- The fixed journal on which a folding propeller blade turns. Eight per aircraft, 4000 a year.
- Datum: the floor of the hub's seat, which is 12 mm across and 1.5 deep.
- Above, a tie plate's underside lies at 14.8. It has a 9 mm hole, and 3.26 of metal under the bolt's head.
- An M6 bolt runs through all three and is tightened fully; the blade must still swing.
- The blade's bronze bush has a 12.05 bore and reaches from 2.5 to 12.5.
- A 1 mm nylon washer lies under the blade and another on top of it. Above them a disc spring, squeezed from 1.6 to 1.3 mm, fills the room up to the tie plate and presses with 360 N.
- In flight the blade pulls sideways with 4.1 kN; it folds by hand, by about 105° each way.
- Wet with spray liquid, and never greased.

A bolt tightened on the blade itself would lock it. This sleeve takes the bolt's force instead, and the blade turns round it against the disc spring's friction alone, 1.3 N m. The sleeve's length sets how far that spring is squeezed.

It is turned from 303 stainless, which stands the spray without a coating that could wear off. The outside is 11.95 mm: 0.1 mm of play in the bush and 0.05 mm in the hub's seat. The bush bears on it with 4100 / (11.95 × 10) = 34 MPa.

The sleeve is a short beam, held in the hub at its foot and in the tie plate at its top. Bending reaches about 10.6 N m, and with a 6.2 mm bore the section modulus is 155 mm³, so the stress is 68 MPa.

At 14.8 mm a shoulder carries the tie plate. Above it a spigot, 8.95 mm across and 3 mm long, enters the plate's hole. It ends 0.26 mm below the bolt's seat, so the head clamps the plate and not the spigot.

CAD program (CadQuery, mm):

```python
"""Pivot sleeve."""

import cadquery as cq

BELL_TOP = 80
HUB_T = 9
WASHER_T = 1
ROOT_T = 10
PIVOT, PIVOT_SEAT, PIVOT_SPIGOT = (11.95, 6.2), (12, 1.5), (8.95, 3)  # the sleeve that a blade turns on
BLADE_SPRING_H = 1.3
BLADE_Z = BELL_TOP + HUB_T + WASHER_T + ROOT_T / 2
YOKE_Z = BLADE_Z + ROOT_T / 2 + WASHER_T + BLADE_SPRING_H

PIVOT_Z = BELL_TOP + HUB_T - PIVOT_SEAT[1]
PIVOT_L = YOKE_Z - PIVOT_Z

r, bore, tip, top = PIVOT[0] / 2, PIVOT[1] / 2, PIVOT_SPIGOT[0] / 2, PIVOT_L + PIVOT_SPIGOT[1]
sleeve = (
    cq.Workplane("XZ")
    .polyline([(bore, 0), (r, 0), (r, PIVOT_L), (tip, PIVOT_L), (tip, top - 0.3), (tip - 0.3, top), (bore, top)])
    .close()
    .revolve(360, (0, 0, 0), (0, 1, 0))
)

result = sleeve
```
